This panel closes the underside of a 246 g folding camera drone and comes off for service. Datum: ground z = 0, centreline x = 0, y toward the tail; mm.
- Hull rim at z = 9, y -40 to 58; half width 17 up to y = 7, 20.7 from y = 13. The hull's wall is 1.25 thick.
- The hull's inner deck (top z = 18) has a window each side, x 10.3 to 14.7, y -26 to -23.4. Hull bosses for 1.4 mm screws, 3.2 long in y, reach down to z = 9 at (±16.9, 46.2).
- Hold the lower ends of two 2.5 mm hinge pins at (±24, 37), which reach z = 7.4. Their 5.4 mm collars rest on the panel at z = 9, and only this keeps the rear arms from dropping out. Landing puts 63 N sideways on each.
- Heat sink fins, 2.75 apart with a gap on the centreline, end at z = 7.2 over y 6 to 30 and need air.
- A sensor board at z = 9.8, with screw holes at (±8.6, 42.5), looks down at (±3.2, 36.5).
- A screwdriver passes at (±18.05, 51).
- Hard landings must spare the sensor.
- 50,000 a year.

The panel needs thin walls, many openings and some toughness, so I mould it in PC-ABS with a 1.05 mm wall.

Two hooks at the front snap over the deck through its windows, and two screws hold the tail. With the screws out, the tail drops and the panel slides aft off the hooks. Their barbs need one slide, through the open front.

Ears reach out to x = 28.6 to carry the hinge pins in 2.56 mm holes. Between its chamfers each pin bears over 1.15 mm, so 63 N presses with 63/(2.5 x 1.15) = 22 MPa.

Nine slots, 1.3 mm wide on the fins' pitch, lie under the gaps between fins and just outside them. Three cross grooves further forward carry rows of small holes.

The floor is at z = 5.2 and the sensor's blister at 3.9. Two skids reach down to 2.3, so they touch the ground 1.6 mm before the blister does.

Solid ears would be up to 3.5 mm thick, over three times the wall, and solid skids up to 3 mm wide. Both would sink and might hold voids, in the ears just where the pins bear. So the ears are cored from above to walls and floor of about 1.05 mm. A 4.7 mm boss stays round each pin hole, which gives the boss a 1.05 mm wall too, and two 0.7 mm ribs tie it to the ear's walls. The 63 N bend the boss at its foot with 63 x 1.7 = 107 N mm, or 12 MPa.

A groove 0.8 mm wide runs down into each skid from inside and leaves a 1.05 mm floor. Three webs cross it, because the ear's side load passes there. At the ends of the ears, most of all beside the belly screws, up to 3 mm stays solid and may still sink, but no pin bears there.

CAD program (CadQuery, mm):

```python
"""Belly panel."""

import cadquery as cq
from math import acos, comb, radians, tan

WALL, TRUNK_WALL = 1.05, 1.25
DRAFT = 0.6
BELLY_Z = 5.2
SEAM_Z = 9
KEEL_X, FLANK_X, MOUTH_Y, TAIL_Y = 17, 20.7, -40.3, 58
STEP_Y = (7, 13)  # the keel widens to the flank; the folded rear motors lie ahead of this
DECK_Z, DECK_T = 16.8, 1.2  # battery deck
KEEL = [(5.2, 4.6, 45.6, 1, 0.1), (5.6, 1.4, 43, 1.05, 0.6), (7.4, 0.1, 57.6, 0.6, 1.05), (9, 0, 58, 0.2, 1)]  # z, inset, tail y, inside
EAR = [(5.5, 24.3, 25, 32, 41, 44, 1, 0.1), (5.8, 27, 21, 30.5, 43, 46.5, 0.95, 0.45), (7.2, 28.4, 18, 29.3, 44.6, 48, 0.45, 0.95), (9, 28.6, 16.5, 28.5, 45, 48.5, 0.2, 1)]  # z, x, four y, inside
RIB_T = 0.7  # ribs in the ears, and webs across the skids' grooves
SKID_X, SKID_Y = 18.2, (29, 43)
SKID = [(2.3, 1.1, 1.1, 0, 0), (4.4, 1.3, 1.4, 0.5, 5), (8.4, 1.7, 1.9, 5, 9)]  # z, and how far it reaches inward, outward, ahead and behind
GROOVE_Y, GROOVE_PITCH, GROOVE_LENGTH = -10.2, 9, 21.4
SLOT_COUNT, SLOT_PITCH, SLOT_W, SLOT_Y = 9, 2.75, 1.3, (5.6, 31, 40)
BLISTER_Y, BLISTER_Z, BLISTER = 36.5, 3.9, (16, 7)
COVER_SCREW = (18.05, 51)
BELLY_SCREW, SCREW_SEAT = (16.9, 46.2), 1.2  # behind the skids; plastic under a shell screw's head
HOOK_X, HOOK_Y, HOOK_T, HOOK_BARB = (11, 14.4), -26, 1.15, 0.95  # the belly panel's front hangs on the deck by two hooks
TAB_Y = (-35, -8)  # tabs that locate the belly panel
PILOT_D = 1.15
CLEAR_D = 1.6
WELL_D = 2.85
REAR_PIVOT = (24, 37, 9.4)
HINGE_GAP = 0.4
PIN_HOLE = 2.56
PIN_Z = (-2, 10.2)
FLOW_SCREW, FLOW_Z, FLOW_EYE = (8.6, 42.5), 9.8, 3.2
SKIN_STEPS = 10  # cross-sections that a smooth skin is lofted through, less one


def bends(corners, z, inset):
    """Start, corner, end and turn of each rounded corner of a counter-clockwise outline (x, y, radius), drawn in by inset."""
    points, count, out = [cq.Vector(x, y, z) for x, y, _ in corners], len(corners), []
    ways = [(points[(k + 1) % count] - points[k]).normalized() for k in range(count)]
    inward = [cq.Vector(-w.y, w.x, 0) for w in ways]
    points = [p + (inward[k - 1] + inward[k]) * (inset / (1 + inward[k - 1].dot(inward[k]))) for k, p in enumerate(points)]
    sides = [(points[(k + 1) % count] - points[k]).Length for k in range(count)]
    for k, (_, _, radius) in enumerate(corners):
        a, b, p = ways[k - 1], ways[k], points[k]
        turn = acos(min(a.dot(b), 1)) if radius else 0
        reach = max(radius - inset if a.cross(b).z > 0 else radius + inset, 0.3) * tan(turn / 2)
        reach = min(reach, sides[k - 1] * (0.47 if corners[k - 1][2] else 0.94), sides[k] * (0.47 if corners[(k + 1) % count][2] else 0.94))
        out.append((p - a * reach, p, p + b * reach, turn))
    return out


def loop(ring):
    """The closed wire of lines and arcs through a ring of bends."""
    edges = []
    for (start, corner, end, turn), following in zip(ring, ring[1:] + ring[:1]):
        if turn:
            edges.append(cq.Edge.makeTangentArc(start, corner - start, end))
        edges.append(cq.Edge.makeLine(end, following[0]))
    return cq.Wire.assembleEdges(edges)


def outline(corners, z=0, inset=0):
    return loop(bends(corners, z, inset))


def skin(sections):
    """A smooth solid that rises through control sections (corners, z, inset); it never overshoots them, so it keeps its draft."""
    rings, wires = [bends(*section) for section in sections], []
    degree = len(rings) - 1
    for step in range(SKIN_STEPS + 1):
        t = step / SKIN_STEPS
        shares = [comb(degree, j) * t**j * (1 - t) ** (degree - j) for j in range(degree + 1)]
        ring = []
        for k, bend in enumerate(rings[0]):
            start, corner, end = (sum((r[k][i] * share for r, share in zip(rings, shares)), cq.Vector(0, 0, 0)) for i in range(3))
            ring.append((start, corner, end, bend[3]))
        wires.append(loop(ring))
    return cq.Solid.makeLoft(wires)


def whole(half):
    """The corners of a symmetric outline from those of its +x half, nose first."""
    return [*half, *((-x, y, r) for x, y, r in reversed(half) if x)]


def prism(corners, z0, z1, draft=DRAFT, inset=0):
    """The outline at z0, carried up or down to z1; it widens on the way by draft, or narrows if that is negative."""
    return cq.Solid.makeLoft([outline(corners, z0, inset), outline(corners, z1, inset - abs(z1 - z0) * tan(radians(draft)))], True)


def box(x0, x1, y0, y1, r=0):
    return [(x0, y0, r), (x1, y0, r), (x1, y1, r), (x0, y1, r)]


def post(x, y, d, z0, z1, draft=DRAFT):
    """A round boss or core of diameter d at z0, widening toward z1 by draft."""
    high, base, way = abs(z1 - z0), cq.Vector(x, y, z0), cq.Vector(0, 0, 1 if z1 > z0 else -1)
    if draft:
        return cq.Solid.makeCone(d / 2, d / 2 + high * tan(radians(draft)), high, base, way)
    return cq.Solid.makeCylinder(d / 2, high, base, way)


def both(*shapes):
    return [s for shape in shapes for s in (shape, shape.mirror("YZ"))]


def keel_plan(front=MOUTH_Y, tail=TAIL_Y, corner=0):
    return whole([(KEEL_X, front, corner), (KEEL_X, STEP_Y[0], 4), (FLANK_X, STEP_Y[1], 5), (FLANK_X, tail, 5)])


def keel(wall=0):
    """The belly's tray; it runs on past the panel's open front, where it is cut off later."""
    return skin([(keel_plan(MOUTH_Y - 8, tail - 1.5 * wall), z + up * wall, inset + within * wall) for z, inset, tail, up, within in KEEL])


def swelling(rows, wall=0):
    """An ear that carries a hinge pin."""
    return skin([([(18, a, 0), (x, b, 9), (x, c, 5), (18, d, 0)], z + up * wall, within * wall) for z, x, a, b, c, d, up, within in rows])


def ear_pockets():
    """They core an ear from above, and leave the panel's side wall, a boss for the pin, and two ribs that cross at the boss."""
    (x, y, _), top, half = REAR_PIVOT, SEAM_Z + 0.5, RIB_T / 2
    stays = [prism(box(KEEL_X, FLANK_X, 10, 52), top, BELLY_Z), post(x, y, PIN_HOLE + 2 * WALL, top, BELLY_Z),
             prism(box(FLANK_X - 1, 30, y - half, y + half), top, BELLY_Z), prism(box(x - half, x + half, 11, 51), top, BELLY_Z)]
    return swelling(EAR, WALL).cut(*stays).Solids()


def skid_groove():
    """It cores a skid from inside, ahead of the belly screw's boss; three webs cross it and carry the ear's side load."""
    x, (y0, y1) = SKID_X, SKID_Y
    groove = cq.Solid.makeLoft([outline(box(x - 0.4, x + 0.4, y0 + 0.8, y1 - 0.05), SKID[0][0] + WALL), outline(box(x - 0.45, x + 0.45, y0 - 2.4, y1), SEAM_Z - 1)], True)
    webs = [prism(box(x - 1, x + 1, y - RIB_T / 2, y + RIB_T / 2), SEAM_Z, SKID[0][0]) for y in (y0 + 4, y0 + 7.5, y0 + 11)]
    return groove.cut(*webs).Solids()


def lead_in(x, y, d, z, way, size):
    """The chamfer of a hole whose mouth at z looks up (1) or down (-1)."""
    return post(x, y, d - 0.02, z - way * size, z + way * 0.05, 45)


def pin_seat(pivot, depth):
    x, y, z = pivot
    return [post(x, y, PIN_HOLE, z - HINGE_GAP - depth, z, 0), lead_in(x, y, PIN_HOLE, z - HINGE_GAP, 1, 0.15)]


def blister(wall=0):
    w, d = BLISTER
    return prism(box(-w / 2, w / 2, BLISTER_Y - d / 2, BLISTER_Y + d / 2, 3), BLISTER_Z + wall, BELLY_Z + 0.5 + wall, 12, wall)


def driver_hole():
    """Lets the driver reach the top cover's rear screws."""
    return post(*COVER_SCREW, 3.3, SEAM_Z + 1, 0)


def belly_screw_well():
    return post(*BELLY_SCREW, WELL_D, SEAM_Z - SCREW_SEAT, 0)


def belly_hook():
    """It snaps over the deck; with the screws out and the tail lowered, the panel slides aft off it."""
    y, z, root = HOOK_Y + 0.05, DECK_Z + DECK_T, BELLY_Z + WALL - 0.15
    side = [(y, root), (y, z + 0.12), (y - HOOK_BARB, z + 0.12), (y - HOOK_BARB, z + 0.9), (y + 0.1, z + 2.7), (y + HOOK_T - 0.05, z + 2.7), (y + HOOK_T + 0.25, root)]
    return (
        cq.Workplane("YZ")
        .polyline(side)
        .close()
        .extrude(KEEL_X)
        .intersect(cq.Workplane(obj=prism(box(*HOOK_X, y - 3, y + 3), root - 0.1, z + 3, -DRAFT)))
        .solids()
        .val()
    )


def belly_slots(grooves):
    """The rows of holes in the grooves, and the long slots under the heat sink."""
    middle = (SLOT_COUNT - 1) / 2
    holes = [((k - middle) * 2.3, y - 0.3) for y in grooves for k in range(SLOT_COUNT)]
    slots = cq.Workplane("XY", origin=(0, 0, BELLY_Z - 0.2)).pushPoints(holes).circle(0.65).extrude(2.5)
    for end, columns in ((SLOT_Y[2], (0, SLOT_COUNT - 1)), (SLOT_Y[1], range(1, SLOT_COUNT - 1))):
        centres = [((k - middle) * SLOT_PITCH, (SLOT_Y[0] + end) / 2) for k in columns]
        slots = slots.pushPoints(centres).slot2D(end - SLOT_Y[0], SLOT_W, 90).extrude(2.5)
    return slots.solids().vals()


def make_belly_panel():
    bx, by = BELLY_SCREW
    floor = BELLY_Z + WALL
    grooves = [GROOVE_Y + k * GROOVE_PITCH for k in (-1, 0, 1)]

    skid = skin([(box(SKID_X - inner, SKID_X + outer, SKID_Y[0] - ahead, SKID_Y[1] + behind, 0.9), z, 0) for z, inner, outer, ahead, behind in SKID])
    belly = keel().fuse(blister(), *both(swelling(EAR), skid)).clean()
    belly = belly.cut(keel(WALL), blister(WALL)).clean()
    belly = belly.cut(cq.Solid.makeBox(80, 20, 20, cq.Vector(-40, MOUTH_Y - 20, 0)))

    # Cores in ears and skids, and a step that thins the corner between them
    step = prism(box(SKID_X + 0.2, FLANK_X - TRUNK_WALL, SKID_Y[0] - 3, SKID_Y[1] - 0.5), EAR[0][0] + WALL, SEAM_Z)
    belly = belly.cut(*both(*ear_pockets(), *skid_groove(), step)).clean()

    # Three cross grooves with a row of holes each, and the long slots under the heat sink
    belly = belly.fuse(*(prism(box(-GROOVE_LENGTH / 2 - 0.9, GROOVE_LENGTH / 2 + 0.9, y - 2.3, y + 2.3, 1), floor + 0.45, floor - 0.3, 10) for y in grooves)).clean()
    belly = belly.cut(*(prism(box(-GROOVE_LENGTH / 2, GROOVE_LENGTH / 2, y - 1.2, y + 1.2, 0.6), BELLY_Z + 0.5, BELLY_Z - 0.5, 10) for y in grooves)).clean()
    belly = belly.cut(*belly_slots(grooves)).clean()

    # Bosses, hooks, seam tabs, pin holes and sensor windows
    inside, tab = keel(WALL / 2), KEEL_X - TRUNK_WALL - 0.05
    feet = both(*(prism(box(tab - 1, tab + 0.5, y - 2.5, y + 2.5), SEAM_Z, BELLY_Z, 0) for y in TAB_Y), prism(box(bx - 2.5, bx + 2.5, by - 2.8, by + 2.8, 1), SEAM_Z, BELLY_Z))
    belly = belly.fuse(*(s for foot in feet for s in foot.intersect(inside).Solids())).clean()
    belly = belly.fuse(*both(belly_hook(), *(prism(box(tab - 1, tab, y - 2.5, y + 2.5), SEAM_Z, SEAM_Z + 1.5, -DRAFT) for y in TAB_Y))).clean()
    belly = belly.fuse(*both(*(prism(box(bx - 1.5, bx + 1.5, by + s * 2.25 - 0.55, by + s * 2.25 + 0.55), SEAM_Z, SEAM_Z + 1.2, -DRAFT) for s in (1, -1)))).clean()  # a fork round the hull's boss
    belly = belly.fuse(*both(post(*FLOW_SCREW, 3.2, FLOW_Z, BELLY_Z + 0.7))).clean()
    belly = belly.cut(*both(belly_screw_well(), post(*BELLY_SCREW, CLEAR_D, BELLY_Z, SEAM_Z + 1, 0), post(*FLOW_SCREW, PILOT_D, FLOW_Z - 3.7, FLOW_Z + 2, 0),
                            *pin_seat(REAR_PIVOT, 0.8 - HINGE_GAP - PIN_Z[0]), driver_hole(), post(FLOW_EYE, BLISTER_Y, 3.6, BLISTER_Z - 1, BELLY_Z + 1, 0))).clean()
    return cq.Workplane(obj=belly)


result = make_belly_panel()
```
